This piece brings a car's harness plug to a window motor. Datum: motor axis and the gear housing's end face.

- It sits between housing and motor; the motor's flange must be 4.6 mm from the face.
- The motor's 28.7 x 19.7 mm brush holder passes through, as do two 3.5 mm screws 46 mm apart. With the plug's cup mouth up, the holder's lower corner on the plug's side is cut away, from 5.5 mm beside the axis and 2 mm below it. This makes room for the terminals' ends, to which the motor's leads are soldered.
- Both faces are sealed by 1.5 mm rubber gaskets, 33.2 x 24.2 mm outside, squeezed by about a quarter.
- Plug: round, 29.5 mm, its axis 49.5 mm to the side and 7 mm out, square to the motor axis. It has two key slots 12 mm apart and a latch nose under 5 mm wide that hooks 2.7 mm below the rim.
- Two 0.8 mm brass terminals end in 2.8 mm blades, 7 mm apart.
- A 1.2 mm silicone seal lies on the cup's floor, round the blades, and the plug presses on it. A rubber boot of 32.7 mm bore is stretched over the cup, from the motor axis's level to the rim 5.5 mm above, and shuts the latch's window.
- Rain, -30 to 80 °C; 200,000 a year.

Frame, arm and plug cup are one moulding in PBT-GF30, made round the two terminals, so the blades can't shift and no joint has to be sealed between cup and frame.

The frame is 4.6 mm thick. Each face has a rebate 1.15 mm deep for its 1.5 mm gasket, a squeeze of 23%. The rebates end 17 mm from the axis and the screws are at 23 mm, so the clamping force closes on solid plastic and not on rubber.

The cup is 15.5 mm deep and tapers from 30.4 mm at its mouth to 29.9 mm at the floor. The blades stand 9.5 mm high, well below the rim, where they are safe from knocks. Two ribs 1.8 mm wide key the plug. Between them a ramp leads its latch to a 5 x 1.8 mm window. The arm is hollowed from below and ribbed, to avoid a thick lump.

The model, in CadQuery:

```python
"""Connector.

The origin is on the gearbox's output shaft, level with the cup's floor; the cup opens toward +z.
The motor axis, which is also the worm's, runs along y at x = 29.5, z = 10; the gear housing's end face is at y = 43.
"""

from math import sin, tan
import cadquery as cq

WORM_MODULE = 0.8
WHEEL_TEETH = 62
WORM_D = 9.4
WHEEL_R = WORM_MODULE * WHEEL_TEETH / 2
WORM_X = WHEEL_R + WORM_D / 2
WORM_Z = 10
DRAFT = 1
FLANGE_Y = 43
FRAME_T = 4.6
CAN_SCREW_X = 23
MOTOR_Y = FLANGE_Y + FRAME_T
FLANGE = [(-33, 0, 4.5), (-11, -12.5, 12), (11, -12.5, 12), (33, 0, 4.5), (11, 12.5, 12), (-11, 12.5, 12)]
BRUSH_ROOM = 29, 20, 7  # width, height, corner
REBATE = 1.15
CAN_HOLE_D = 4
CUP = (79, 50)
CUP_R = 17.4
CUP_IN_R = 15.2
CUP_TOP = 15.5
KEY_X, KEY_Y, CATCH_W, CATCH_H, CATCH_Z = 6, -11.2, 5, 1.2, (11, 12.8)  # two ribs key the harness plug, whose latch drops into a window
BLADE_W, BLADE_T, BLADE_TOP, LEAD_X, TERMINAL_Y = 2.8, 0.8, 9.5, 38.5, FLANGE_Y + FRAME_T / 2  # ISO 8092 tabs 2.8 x 0.8
TERMINALS = {"Short": (5.2, 62.2, -2, 75.5), "Long": (2.2, 59.2, -5, 82.5)}  # lead's z, drop's x, run's z, blade's x


def profile(corners, workplane):
    """A closed outline; a third number rounds that corner."""
    points = [cq.Vector(*c[:2]) for c in corners]
    outline = workplane
    for i, corner in enumerate(points):
        radius = sum(corners[i][2:])
        start = corner
        if radius:
            a = (points[i - 1] - corner).normalized()
            b = (points[(i + 1) % len(points)] - corner).normalized()
            half = a.getAngle(b) / 2
            start = corner + a * (radius / tan(half))
            middle = corner + (a + b).normalized() * (radius / sin(half) - radius)
            end = corner + b * (radius / tan(half))
        outline = outline.lineTo(start.x, start.y) if i else outline.moveTo(start.x, start.y)
        if radius:
            outline = outline.threePointArc((middle.x, middle.y), (end.x, end.y))
    return outline.close()


def across_worm(y):
    return cq.Workplane(cq.Plane((WORM_X, y, WORM_Z), (1, 0, 0), (0, 1, 0)))


def make_terminal(kind):
    lead_z, drop_x, run_z, blade_x = TERMINALS[kind]
    strip = [(LEAD_X, lead_z + 1), (drop_x + 1, lead_z + 1, 1.5), (drop_x + 1, run_z + 1, 0.5), (blade_x - BLADE_W / 2, run_z + 1, 0.5)]
    blade = [(blade_x - BLADE_W / 2, BLADE_TOP, 0.8), (blade_x + BLADE_W / 2, BLADE_TOP, 0.8), (blade_x + BLADE_W / 2, run_z - 1, 1.5)]
    outline = [*strip, *blade, (drop_x - 1, run_z - 1, 1.5), (drop_x - 1, lead_z - 1, 0.5), (LEAD_X, lead_z - 1)]
    return profile(outline, cq.Workplane("XZ", origin=(0, TERMINAL_Y, 0))).extrude(BLADE_T / 2, both=True)


def plug_room():
    room = (
        cq.Workplane("YZ")
        .polyline([(0, 0), (0.25 - CUP_IN_R, 0), (-CUP_IN_R, CUP_TOP), (0, CUP_TOP)])
        .close()
        .revolve(360, (0, 0, 0), (0, 1, 0))
    )
    for x in (-KEY_X, KEY_X):
        key = cq.Workplane("XY").center(x, (KEY_Y - CUP_R) / 2).rect(1.8, KEY_Y + CUP_R).extrude(CUP_TOP - 1, taper=DRAFT / 2)
        room = room.cut(key)
    crest = CATCH_H - CUP_IN_R
    ramp = [(-CUP_R, 0), (crest + 0.2, 0), (crest, CATCH_Z[1] + 0.3), (-CUP_IN_R - 0.1, CUP_TOP - 0.1), (-CUP_R, CUP_TOP - 0.1)]  # leads the latch to its window
    room = room.cut(cq.Workplane("YZ").polyline(ramp).close().extrude(KEY_X, both=True))
    return room.translate((*CUP, 0))


def catch_window():  # the boot shuts it from outside
    start, end = -2 * CUP_R, CATCH_H + 0.5 - CUP_IN_R
    return (
        cq.Workplane("XY", origin=(*CUP, CATCH_Z[0]))
        .center(0, (start + end) / 2)
        .rect(CATCH_W, end - start)
        .extrude(CATCH_Z[1] - CATCH_Z[0])
    )


def connector_hollow():
    corners = [(61.2, 32.6, 1), (77.5, 32.6, 0.55), (67.6, 36.6, 12), (61.2, 44.5, 0.6)]
    return profile(corners, cq.Workplane("XY", origin=(0, 0, -2.5))).extrude(10.3, taper=DRAFT / 2)


connector = profile(FLANGE, across_worm(FLANGE_Y)).extrude(FRAME_T)  # clamped between housing and motor
connector = connector.union(
    cq.Workplane("XZ", origin=(0, FLANGE_Y, 0))
    .polyline([(38, -2.5), (60, -2.5), (60, WORM_Z), (50, WORM_Z)])
    .close()
    .extrude(-FRAME_T)
)
width, height, corner = BRUSH_ROOM
connector = connector.cut(across_worm(FLANGE_Y).rect(width, height).extrude(FRAME_T).edges("|Y").fillet(corner))
connector = connector.cut(
    across_worm(FLANGE_Y).pushPoints([(-CAN_SCREW_X, 0), (CAN_SCREW_X, 0)]).circle(CAN_HOLE_D / 2).extrude(FRAME_T)
)
for y in (FLANGE_Y, MOTOR_Y - REBATE):
    connector = connector.cut(across_worm(y).rect(width + 5, 30).extrude(REBATE))  # rebates for the gaskets

arm = [(59, 30.6, 1), (85.5, 30.6, 3), (90.5, 38.5), (66, MOTOR_Y), (58.4, MOTOR_Y)]
connector = connector.union(
    profile(arm, cq.Workplane("XY", origin=(0, 0, WORM_Z))).extrude(-(WORM_Z + 2.5), taper=DRAFT / 2)
)
cup = [(0, -2.5), (CUP_R - 0.2, -2.5, 1.5), (CUP_R, WORM_Z), (CUP_R - 0.1, CUP_TOP, 0.6), (0, CUP_TOP)]
connector = connector.union(
    profile(cup, cq.Workplane("XZ", origin=(*CUP, 0))).revolve(360, (0, 0, 0), (0, 1, 0))
)
for x in (62, 72, 82):
    connector = connector.union(
        cq.Workplane("XY", origin=(x, (28.6 + 31.5) / 2, WORM_Z))
        .rect(2, 31.5 - 28.6)
        .extrude(-(WORM_Z + 2.5), taper=DRAFT)
    )
keel = [(56.5, FLANGE_Y + 0.2), (85.5, FLANGE_Y + 0.2), (85.5, MOTOR_Y - 0.2), (56.5, MOTOR_Y - 0.2)]  # round the terminals
connector = connector.union(
    cq.Workplane("XY", origin=(0, 0, -2.5)).polyline(keel).close().extrude(-5, taper=DRAFT)
)

for hollow in (plug_room(), catch_window(), connector_hollow(), *(make_terminal(kind) for kind in TERMINALS)):
    connector = connector.cut(hollow)

result = connector
```
